A cable-fed robot carries its signal cable in coils under a sloping steel jib. This part ends the jib and leads the cable's last drop downward, clear of the tube's cut edge.

- The jib is a steel tube, 45 mm outside and 41 mm inside. Its end is cut on the slant, with the longer lip at the bottom.
- The part is fixed for good in the tube's mouth.
- It must turn down by 65 to 80° from the tube's line and end at least 90 mm below the tube's axis.
- It may stand out no more than 100 mm beyond the lower lip.
- The cable is 12 mm thick and is tied to the part; it must not meet a sharp bend or edge on the way.
- A snagged cable may pull with 200 N in any direction.
- Indoors, wiped down often. Five a year.

The job is a short, stiff, smooth finger, so I bend it from 20 mm round bar in S235, which welds to the steel jib. Bar needs no end plug, as a tube would.

A straight 70 mm lies along the bottom of the tube's bore, and the slanted mouth lays about 30 mm of it open for the weld. The bend follows at once, with a 40 mm radius on the centreline, twice the bar's thickness, and turns through 72°. Another straight 80 mm gives the cable ties their place. The end comes about 114 mm below the tube's axis. The cable leaves the bar over the end's rim, and a square-cut rim would be a sharp edge on its way, so I round it to a radius of 3 mm before the bar is welded in.

From the lip to the end is about 121 mm. A pull of 200 N gives at most 24 N m there, and the bar's section modulus is 785 mm³, so the stress is 31 MPa. Mild steel has plenty in hand.

The part in CadQuery (millimetres):

```python
"""Jib tip. x runs outward along the jib's tube, and z upward. The origin is on the bar's axis where the bend starts: at the tube's lower lip, 10.5 below the tube's axis."""

import math
import cadquery as cq


def polar(radius, angle, centre=(0, 0)):
    return centre[0] + radius * math.cos(math.radians(angle)), centre[1] + radius * math.sin(math.radians(angle))


TIP_D, TIP_LAP, TIP_BEND, TIP_ANGLE, TIP_L = 20, 70, 40, 72, 80
TIP_ROUND = 3  # on the free end's rim, where the cable leaves the bar


def make_jib_tip():
    knee = [polar(TIP_BEND, 90 - TIP_ANGLE * t, (0, -TIP_BEND)) for t in (0.5, 1)]
    path = (
        cq.Workplane("XZ")
        .moveTo(-TIP_LAP, 0)
        .lineTo(0, 0)
        .threePointArc(*knee)
        .lineTo(*polar(TIP_L, -TIP_ANGLE, knee[1]))
    )
    return (
        cq.Workplane("YZ", origin=(-TIP_LAP, 0, 0))
        .circle(TIP_D / 2)
        .sweep(path)
        .faces("<Z")
        .edges()
        .fillet(TIP_ROUND)
    )


result = make_jib_tip()
```
